A robot hand's thumb turns in a two-piece seat that plugs into the palm, and this is the piece behind the thumb. Its datum is the knuckle's centre: x points to the palm, y runs along the seat, and z = 0 is the plane of the knuckle axis, where the front piece meets it. The axis lies in that plane, turned by 40° from x. The thumb's pin is 3.6 mm thick and 9.6 long, with a 3.4 mm tongue in its middle. The palm's outer face is at x = 15; its socket there is 13 mm long, 10.4 wide and 3 deep, centred on y = -22.5 and z = 0. A tendon and two brake strings pass from the socket to the knuckle and turn sharply as they enter; a rubber band from the thumb ends on a post of the front piece, up to 3.8 mm thick, which stands at x = 6.5, y = -12.1 and reaches 3.9 mm into this piece. The tendon pulls up to 48 N. The hand is used in damp rooms and thrown away, at 1,000 a year, so the seat is joined once and never opened.

Since the seat is never opened again, it can do without screws. I mould it in PA6 and give it three snap hooks for the front piece: one in the body and one on each side of the knuckle, where a load would open the split bore. A 1.94 mm peg locates the two pieces.

The parting plane holds the knuckle axis, so the half bore of 3.8 mm and the line ways open in a straight pull.

Half of the spigot is on this piece. It stands 4.4 mm out of the seat's sole, with 0.06 mm of play on each face in the socket. A tongue 3.6 mm wide is cut free in its wall, and its barb snaps behind the 3 mm deep socket with about 0.5 mm of catch. The spigot is hollow for the lines, and the edge over which they turn is rounded to 2.2 mm. The seat's side walls are 1.5 mm.

The part in build123d (millimetres):

```python
"""Thumb seat back."""

import math
from collections import namedtuple
from functools import cache
from build123d import *

DRAFT, SLIGHT = 1, 0.6  # degrees, on walls and on ribs, hooks and pins
LEFT, RIGHT = -1, 1
BACK, FRONT = 1, -1  # the back of the thumb and its pad side
UP = (Align.CENTER, Align.CENTER, Align.MIN)
CATCH_HOOK = 10
TONGUE_R = 4.6
CHEEK_R = 4.8
FORK = 1.85
KNUCKLE_PIN_D = 3.6
PLAY = 0.2
CORD_ARM = 2.9
CORD_WAY = 1.3
STRING_FLOOR = 5.5
STRING_WAY = 1.2
STRING_AT = STRING_FLOOR + 0.55
LINK_WALL = 1.2
PEG_D = 2
PEG_L = 3
PEG_BOSS_D = 3.8
PEG_PLAY = 0.06
SNAP_T = 1
SNAP_BARB = 0.5
SNAP_CATCH = 2.4
SNAP_NOSE = 1.6
SNAP_RIB = 1.2
Section = namedtuple("Section", "half back pad corner")
FIRST = Section(7.5, 5.2, 7.5, 2)
PALM_Y = -18
PALM_WALL = 1.5
PALM_DEPTH = {BACK: 6.6, FRONT: 6}
POST_D = 3.8
BAND_POST, BAND_NECK_D, BAND_SHOULDER = (-2.8, -13.5), 2.6, 2  # a return band is hooked on a necked post behind its knuckle
COLLAR_HALF, COLLAR_REAR, COLLAR_WAIST, COLLAR_WALL = 9.6, 9.5, 5.2, 1.5
COLLAR_DEPTH, COLLAR_FLOOR = {BACK: 6.6, FRONT: 7}, FIRST.back + PLAY
LUG_OUT, LUG_NOSE = 4.9, 3.6
COLLAR_HOOK_Y, COLLAR_HOOK_W = -3.45, 3.4  # a hook on each side of a knuckle keeps its split bore shut
THUMB_AT = (-39.5, 3, 256.5)
THUMB_TILT = 40
SEAT_H = THUMB_AT[1] - PALM_Y - PALM_DEPTH[FRONT]
SPIGOT_AT, SPIGOT_L, SPIGOT_W, SPIGOT_H, SPIGOT_GRIP, SPIGOT_LIP = -22.5, 13, 10.4, 4.4, 3, 2.6  # the lines slide on its round lip
SPIGOT_TONGUE_AT, SPIGOT_TONGUE_W, SPIGOT_TONGUE_L = -21.8, 3.6, 7
SEAT_OUTLINE = [(-3.4, -9.5), (-1.5, -21), (SEAT_H - 4, -35), (SEAT_H, -35), (SEAT_H, -4), (10.5, 0)]
SEAT_PEG, SEAT_HOOK, SEAT_HOOK_W, SEAT_CATCH = (11.4, -31), Location((3, -20.6), -48), 4, 2.1


def tan(angle):
    return math.tan(math.radians(angle))


def prism(sketch, start, end):
    return [Solid.extrude(Pos(0, 0, start) * face, (0, 0, end - start)) for face in sketch.faces()]


def drafted(sketch, start, end, angle=DRAFT):
    """The sketch at height start, narrowing by the draft toward height end."""
    neutral = Plane((0, 0, start), z_dir=(0, 0, end - start))
    return [solid.draft([face for face in solid.faces() if abs(face.normal_at().Z) < 0.5], neutral, angle) for solid in prism(sketch, start, end)]


def outline(*corners):
    """A polygon; a third number rounds that corner."""
    points = [corner[:2] for corner in corners]
    clockwise = sum(a[0] * b[1] - a[1] * b[0] for a, b in zip(points, points[1:] + points[:1])) < 0
    with BuildSketch() as sketch:
        Polygon(*(points[::-1] if clockwise else points), align=None)
        for corner in corners:
            if len(corner) > 2:
                fillet(sketch.vertices().sort_by_distance((*corner[:2], 0))[0], corner[2])
    return sketch.sketch


def span(x0, x1, y0, y1):
    return outline((x0, y0), (x1, y0), (x1, y1), (x0, y1))


def disc(d, *places):
    with BuildSketch() as sketch:
        with Locations(*places):
            Circle(d / 2)
    return sketch.sketch


def peg(d, length):
    """A peg that hangs from z = 0, with its lead-in."""
    with BuildPart() as part:
        with Locations((0, 0, -length)):
            Cylinder(d / 2, length, align=UP)
        chamfer(part.edges().group_by(Axis.Z)[0], 0.3)
    return part.part


def socket(d, depth):
    """The hole for a peg, up from z = 0, with its lead-in."""
    with BuildPart() as part:
        Cylinder(d / 2, depth, align=UP)
        Cone(d / 2 + 0.15, d / 2, 0.3, align=UP)
    return part.part


def snap_window(width, top, bottom):
    """Where the mould reaches through the wall to a barb or to its rib, which lies at -y; a pin in the rib's window frees the hook"""
    return drafted(span(-width / 2 - 0.3, width / 2 + 0.3, -SNAP_RIB - 0.2, 0.2), top, bottom, SLIGHT)


def snap_hook(width, root, catch):
    """Hangs from z = root. A window or a slide then forms its barb, which points to -y and catches at z = -catch."""
    nose = catch + SNAP_NOSE
    with BuildPart() as hook:
        add(drafted(span(-width / 2, width / 2, -SNAP_BARB - 0.08, SNAP_T + 0.15), root + 0.1, -nose, SLIGHT))
        ramp = outline((-SNAP_BARB - 0.2, -catch), (0.4, -nose), (-SNAP_BARB - 0.2, -nose))
        extrude(Plane.YZ * ramp, amount=width, both=True, mode=Mode.SUBTRACT)
    return hook.part


def collar_outline(half=COLLAR_HALF, waist=1.6):
    return outline((waist - half, -COLLAR_REAR), (half - waist, -COLLAR_REAR), (half, -COLLAR_WAIST), (half, CHEEK_R), (-half, CHEEK_R),
                   (-half, -COLLAR_WAIST))


def knuckle_pocket():
    half, rear = COLLAR_HALF - COLLAR_WALL, COLLAR_WALL - COLLAR_REAR
    return outline((0.5 - half, rear), (half - 0.5, rear), (half, -COLLAR_WAIST), (half, CHEEK_R + 1), (-half, CHEEK_R + 1), (-half, -COLLAR_WAIST))


@cache
def knuckle_fork():
    """The pad side of a collar: open for the link, with two lugs and the ribs that the strings bend round, on the axis."""
    depth, rear = COLLAR_DEPTH[FRONT], -COLLAR_REAR + 0.5
    with BuildPart() as lugs:
        for side in (LEFT, RIGHT):
            add(drafted(span(side * FORK, side * LUG_OUT, rear, CHEEK_R), 0, depth, SLIGHT))
        extrude(Plane.YZ * outline((rear, 0), (LUG_NOSE, 0), (LUG_NOSE - 0.1, TONGUE_R, LUG_NOSE - 0.1), (rear, TONGUE_R)), amount=COLLAR_HALF,
                both=True, mode=Mode.INTERSECT)
    with BuildPart() as fork:
        add(drafted(collar_outline(), 0, depth))
        add(drafted(offset(knuckle_pocket(), 0.08, kind=Kind.INTERSECTION, mode=Mode.PRIVATE), depth, 0, SLIGHT), mode=Mode.SUBTRACT)
        add(lugs.part)
        for side in (LEFT, RIGHT):
            add(drafted(span(side * (LUG_OUT - 1), side * (COLLAR_HALF - 1), -1.4, -0.1), 0, TONGUE_R - 0.6, SLIGHT))
    return fork.part


@cache
def knuckle_hollow(face):
    """Half bore, cord and string ways; on the back also the pocket round the lugs."""
    floor, radius = CORD_ARM + CORD_WAY / 2, 2.5
    with BuildPart() as hollow:
        add(drafted(span(-CORD_WAY / 2, CORD_WAY / 2, -COLLAR_REAR - 1, -7), 0, floor + 0.4, SLIGHT))
        with Locations((0, 0.4 - COLLAR_REAR, floor + radius)):  # the cord's way has a round floor
            Cylinder(radius, 2 * CORD_WAY, rotation=(0, 90, 0), mode=Mode.SUBTRACT)
        Cylinder((KNUCKLE_PIN_D + PLAY) / 2, 2 * LUG_OUT + 0.4, rotation=(0, 90, 0))
        for side in (LEFT, RIGHT):
            add(prism(span(side * (LUG_OUT - 0.1), side * (STRING_AT + CORD_WAY / 2), -COLLAR_REAR - 3.5, 0), 0, STRING_WAY / 2))
        if face == BACK:
            with BuildSketch(mode=Mode.PRIVATE) as pocket:
                add(knuckle_pocket())
                for side in (LEFT, RIGHT):
                    add(span(side * (FORK + 0.06), side * LUG_OUT, -COLLAR_REAR, CHEEK_R + 2), mode=Mode.SUBTRACT)
            add(drafted(pocket.sketch, 0, COLLAR_FLOOR, SLIGHT))
    return hollow.part


def add_collars(places, face):
    """Stands collars on the part being built."""
    with Locations(*places):
        if face == FRONT:
            add(prism(offset(knuckle_pocket(), 0.4, kind=Kind.INTERSECTION, mode=Mode.PRIVATE), 0, 9), mode=Mode.SUBTRACT)
            add(knuckle_fork())
        else:
            add(drafted(collar_outline(), 0, COLLAR_DEPTH[BACK]))


def collar_hooks(knuckles):
    """They hang from the back, between strings and side walls, and their barbs point outward."""
    return [knuckle * Location((side * (COLLAR_HALF - COLLAR_WALL), COLLAR_HOOK_Y), side * 90) for knuckle in knuckles for side in (LEFT, RIGHT)]


def collar_windows(knuckles, face):
    """Notches in the side walls, through which the mould forms barbs and catches. Both are undercut"""
    half, reach, top = COLLAR_HOOK_W / 2 + 0.3, COLLAR_WALL + 0.3, COLLAR_DEPTH[face] + 0.1
    level = -SNAP_CATCH if face == BACK else SNAP_CATCH - 0.1
    with BuildPart() as window:
        add(drafted(span(-half, half, -reach, 0.2), top, level - 1, SLIGHT))
        catch = [(y, level - face * y * tan(CATCH_HOOK)) for y in (-3, 1)]
        extrude(Plane.YZ * outline(*catch, (1, level - 2), (-3, level - 2)), amount=COLLAR_HOOK_W, both=True, mode=Mode.SUBTRACT)
    return [place * window.part for place in collar_hooks(knuckles)]


def band_post(at, floor, top):
    """The band lies on its shoulder, above the lines."""
    return drafted(disc(POST_D, at), floor, -BAND_SHOULDER, SLIGHT) + drafted(disc(BAND_NECK_D, at), -BAND_SHOULDER, top, SLIGHT)


SEAT_KNUCKLE = Location((0, 0, 0), THUMB_TILT)


@cache
def seat_skin(face):
    with BuildPart() as skin:
        add(drafted(outline(*[(*corner, 2.5) if corner[0] < SEAT_H - 1 and corner[1] < -10 else corner for corner in SEAT_OUTLINE]), 0,
                    PALM_DEPTH[face]))
        add_collars([SEAT_KNUCKLE], face)
        half, top, tip = (SPIGOT_L - 2 * PEG_PLAY) / 2, (SPIGOT_W - 2 * PEG_PLAY) / 2, SEAT_H + SPIGOT_H
        add(prism(span(SEAT_H - 1, tip, SPIGOT_AT - half, SPIGOT_AT + half), 0, top))
        chamfer([edge for edge in skin.faces().sort_by(Axis.X)[-1].edges() if edge.center().Z > 0.1], 0.3)
        # a tongue in the spigot's wall, whose barb catches behind the palm's socket
        catch, half = SEAT_H + SPIGOT_GRIP + 0.05, SPIGOT_TONGUE_W / 2
        add(prism(span(catch - SPIGOT_TONGUE_L, tip, SPIGOT_TONGUE_AT - half - 1, SPIGOT_TONGUE_AT + half + 1), top, 9), mode=Mode.SUBTRACT)
        barb = outline((catch, top - 0.4), (catch, top + SNAP_BARB + 0.05), (catch + 0.3, top + SNAP_BARB + 0.05), (tip, top - 0.1), (tip, top - 0.4))
        extrude(Plane.XZ.offset(-SPIGOT_TONGUE_AT) * barb, amount=half, both=True)
    return skin.part


def seat_windows(face):
    window = snap_window(SEAT_HOOK_W, PALM_DEPTH[face] + 0.1, -SEAT_CATCH if face == BACK else SEAT_CATCH - 0.05)[0]
    return [SEAT_HOOK * window, *collar_windows([SEAT_KNUCKLE], face)]


face = BACK

floor, tip = SPIGOT_W / 2 - LINK_WALL, SEAT_H + SPIGOT_H
near, far, sole = SPIGOT_AT - SPIGOT_L / 2, SPIGOT_AT + SPIGOT_L / 2 - LINK_WALL, SEAT_H - PALM_WALL
with BuildSketch() as inside:
    offset(outline(*SEAT_OUTLINE), -PALM_WALL, kind=Kind.INTERSECTION)
    with Locations(SEAT_KNUCKLE):
        add(span(-6.8, 6.8, -12, -COLLAR_REAR))
        add(span(-15, 15, -COLLAR_REAR, 9), mode=Mode.SUBTRACT)
    add(outline((sole - 1, near + SPIGOT_LIP), (tip, near + SPIGOT_LIP, SPIGOT_LIP - 0.4), (tip, near), (tip + 1, near), (tip + 1, far),
                (sole, far, 2.4), (sole, far + 3), (sole - 1, far + 3)))
    add(disc(PEG_BOSS_D, SEAT_PEG), mode=Mode.SUBTRACT)
    with Locations(SEAT_HOOK):
        add(span(-SEAT_HOOK_W / 2 - 1.5, SEAT_HOOK_W / 2 + 1.5, -2 * SNAP_RIB, 0), mode=Mode.SUBTRACT)
with BuildPart() as seat:
    add(seat_skin(face))
    add(drafted(Sketch([inside.faces().sort_by(SortBy.AREA)[-1]]), 0, floor, SLIGHT), mode=Mode.SUBTRACT)
    with Locations(SEAT_KNUCKLE):
        add(knuckle_hollow(face), mode=Mode.SUBTRACT)
    for side in (LEFT, RIGHT):
        y = SPIGOT_TONGUE_AT + side * SPIGOT_TONGUE_W / 2
        add(prism(span(SEAT_H + SPIGOT_GRIP + 0.05 - SPIGOT_TONGUE_L, SEAT_H + SPIGOT_H + 1, y, y + side), floor - 0.1, 9), mode=Mode.SUBTRACT)
    with Locations(SEAT_PEG):
        if face == BACK:
            add(peg(PEG_D - PEG_PLAY, PEG_L))
        else:
            add(socket(PEG_D, PEG_L + 0.4), mode=Mode.SUBTRACT)
    if face == BACK:
        add(SEAT_HOOK * snap_hook(SEAT_HOOK_W, floor, SEAT_CATCH))
        with Locations(*collar_hooks([SEAT_KNUCKLE])):
            add(snap_hook(COLLAR_HOOK_W, COLLAR_FLOOR, SNAP_CATCH))
    else:
        add(band_post((SEAT_KNUCKLE * Pos(*BAND_POST)).position, floor, 0.1 - floor))
    add(seat_windows(face), mode=Mode.SUBTRACT)

result = seat.part
```
